A servomotor needs its rear end closed, its rear bearing held and its resolver carried. Datum is the joint face with the shell; minus is into the motor.

- Shell: 110 mm square, 100 mm bore, four M4 screws on a 113 mm circle, put in from behind.
- Bearing 17 x 35 x 10, front face at -20.5 mm. It must slide, pushed forward with 60 N by a 34.6 mm wave spring, 1.7 mm high as fitted, and its outer ring must not creep.
- Resolver: 37 mm body reaching from -6.5 to +7 mm, flange seat at +7, two M3 on a 46 mm circle.
- Cap: seat at +5 mm, 80 mm bore, four M3 on a 92 mm circle.
- Winding ends leave a 61 mm bore free; leads outside it come to -7 mm.

A plug 8 mm wide and an 8 mm ring terminal must pass through, and an M4 earth screw sits under the cap. We build 300 a year.

Bearing and resolver both have to follow the shell's bore, so this is a turned part in 6061, with the 99.99 mm spigot and the bearing seat cut in one chucking. Milling then squares the plate to 110 mm.

A 44 mm hub carries the seat forward inside the winding. The seat is 35.01 mm, loose enough to slide, and a groove for an O-ring round the bearing stops creep. It is 11.7 mm long: 10 for the bearing and 1.7 for the spring. A 1.8 mm web with a 28 mm hole backs the spring and parts it from the resolver's 37 mm bore.

A raised centre, from 5 to 7 mm, forms both the resolver's seat and the cap's 79.94 mm spigot. Two 11 mm holes at 33 mm radius pass plug and terminal, chamfered at both ends so that leads don't chafe. The tie screws' heads are sunk 1 mm.

The part in CadQuery (millimetres):

```python
"""Rear shield."""

import math
import cadquery as cq

LEAD_IN = 0.5  # chamfer of bores, spigots and shaft ends
EDGE_BREAK = 0.4  # chamfer along the seams
PILOT_PLAY = 0.01  # off the spigot that centres the shield in the shell's bore, H6/h5
CAP_PLAY = 0.06  # off the cap's spigot, H7/f7
REAR_FLOAT = 0.01
CORD_DEPTH = 1.15
CORD_GROOVE_W = 2.15  # an O-ring's groove in a bearing seat
PITCH = {2: 0.4, 3: 0.5, 4: 0.7, 5: 0.8, 6: 1, 8: 1.25}  # metric coarse
CLEARANCE = {2: 2.4, 3: 3.4, 4: 4.5, 5: 5.5, 8: 9}
M3_THREAD, M3_DRILL, M4_THREAD, M4_DRILL = 6.5, 8, 8.2, 9.5  # depths of blind screw holes
BEARINGS = {6003: (17, 35, 10), 6004: (20, 42, 12), 6805: (25, 37, 7), 7005: (25, 47, 12)}  # bore, outside, width
FLANGE_T = 7
SHELL_SQUARE, SHELL_CORNERS, SHELL_L = 110, 126, 69.5
SHIELD_T = 5
TIE_CIRCLE = 113
TIE_SEAT_D = 8
TIE_SINK = 1
CAP_BORE, CAP_PILOT_H, CAP_CIRCLE = 80, 2, 92  # four M3
_, REAR_OD, REAR_W = BEARINGS[6003]
REAR_SPIGOT_H, REAR_HUB_D, REAR_WEB_D, REAR_WEB_T = 5, 44, 28, 1.8
STATOR_D = 100
STACK_AT = 24
LAMINATION_T = 0.5
LAMINATIONS = 60
REAR_SHOULDER_L = 2
WAVE_H = 1.7
RESOLVER_D = 37
RESOLVER_CIRCLE = 46
LEAD_R, LEAD_HOLE_D, LEAD_HOLE_ANGLES = 33, 11, (70, 115)  # holes in the rear shield that pass the resolver's plug and the earth's terminal
EARTH_ANGLE = 200  # earth screw M4 under the cap
STACK_L = LAMINATIONS * LAMINATION_T
SHIELD_AT = FLANGE_T + SHELL_L
REAR_BEARING_AT = STACK_AT + STACK_L + REAR_SHOULDER_L
RESOLVER_AT = REAR_BEARING_AT + REAR_W + WAVE_H + REAR_WEB_T

SHIELD_NOSE, RESOLVER_FLOOR, SHIELD_END = REAR_BEARING_AT - SHIELD_AT, RESOLVER_AT - SHIELD_AT, SHIELD_T + CAP_PILOT_H


def polar(r, angle):
    return r * math.cos(math.radians(angle)), r * math.sin(math.radians(angle))


def corners(circle):
    """Four places on the diagonals."""
    return [polar(circle / 2, 45 + 90 * k) for k in range(4)]


def level(z):
    """The horizontal workplane at that height."""
    return cq.Workplane("XY", origin=(0, 0, z))


def cylinder(d, start, end):
    """A cylinder about Z between two heights."""
    return level(start).circle(d / 2).extrude(end - start)


def drilled(d, depth, thread):
    """A blind hole below z = 0, with the drill's point; it has the major diameter as deep as its thread."""
    core = d - PITCH[d]
    return (
        cq.Workplane("XZ")
        .polyline([
            (0, -depth - 0.3 * core),
            (core / 2, -depth),
            (core / 2, -thread),
            (d / 2, -thread),
            (d / 2, 0),
            (0, 0),
        ])
        .close()
        .revolve(360, (0, 0), (0, 1))
        .val()
    )


RESOLVER_SCREW_PLACES = [(way * RESOLVER_CIRCLE / 2, 0) for way in (1, -1)]
LEAD_HOLE_PLACES, EARTH_PLACE = [polar(LEAD_R, angle) for angle in LEAD_HOLE_ANGLES], polar(LEAD_R, EARTH_ANGLE)

# plate
shield = (
    cylinder(SHELL_CORNERS, 0, SHIELD_T)
    .intersect(cq.Workplane("XY").rect(SHELL_SQUARE, SHELL_SQUARE).extrude(SHIELD_T))
    .faces("|Z").edges().chamfer(EDGE_BREAK)
)

# spigots and hub
spigot = cylinder(STATOR_D - PILOT_PLAY, -REAR_SPIGOT_H, 0).faces("<Z").edges().chamfer(LEAD_IN)
hub = cylinder(REAR_HUB_D, SHIELD_NOSE, -REAR_SPIGOT_H).faces("<Z").edges().chamfer(LEAD_IN)
cap_pilot = cylinder(CAP_BORE - CAP_PLAY, SHIELD_T, SHIELD_END).faces(">Z").edges().chamfer(LEAD_IN)
shield = shield.union(spigot).union(hub).union(cap_pilot)

# bearing seat, web and resolver seat
groove_at = SHIELD_NOSE + REAR_W / 2 - CORD_GROOVE_W / 2
shield = (
    shield
    .cut(cylinder(REAR_OD + REAR_FLOAT, SHIELD_NOSE, RESOLVER_FLOOR - REAR_WEB_T))
    .cut(cylinder(REAR_WEB_D, SHIELD_NOSE, SHIELD_END))
    .cut(cylinder(RESOLVER_D, RESOLVER_FLOOR, SHIELD_END))
    .faces("<Z").edges(cq.selectors.RadiusNthSelector(0)).chamfer(LEAD_IN)
    .faces(">Z").edges(cq.selectors.RadiusNthSelector(0)).chamfer(LEAD_IN)
    .cut(cylinder(REAR_OD + 2 * CORD_DEPTH, groove_at, groove_at + CORD_GROOVE_W))
)

# screw holes
m3_hole = drilled(3, M3_DRILL, M3_THREAD)
m4_hole = drilled(4, M4_DRILL, M4_THREAD)
shield = (
    shield
    .copyWorkplane(level(SHIELD_T))
    .pushPoints(corners(TIE_CIRCLE))
    .cboreHole(CLEARANCE[4], TIE_SEAT_D, TIE_SINK)
    .copyWorkplane(level(SHIELD_T))
    .pushPoints(corners(CAP_CIRCLE))
    .cutEach(lambda loc: m3_hole.moved(loc), True)
    .copyWorkplane(level(SHIELD_END))
    .pushPoints(RESOLVER_SCREW_PLACES)
    .cutEach(lambda loc: m3_hole.moved(loc), True)
    .copyWorkplane(level(SHIELD_END))
    .pushPoints([EARTH_PLACE])
    .cutEach(lambda loc: m4_hole.moved(loc), True)
)

# lead holes, chamfered at both mouths
shield = (
    shield
    .copyWorkplane(level(SHIELD_END))
    .pushPoints(LEAD_HOLE_PLACES)
    .hole(LEAD_HOLE_D)
    .edges("%CIRCLE")
    .filter(lambda e: abs(e.radius() - LEAD_HOLE_D / 2) < 1e-3)
    .chamfer(EDGE_BREAK)
)

result = shield
```
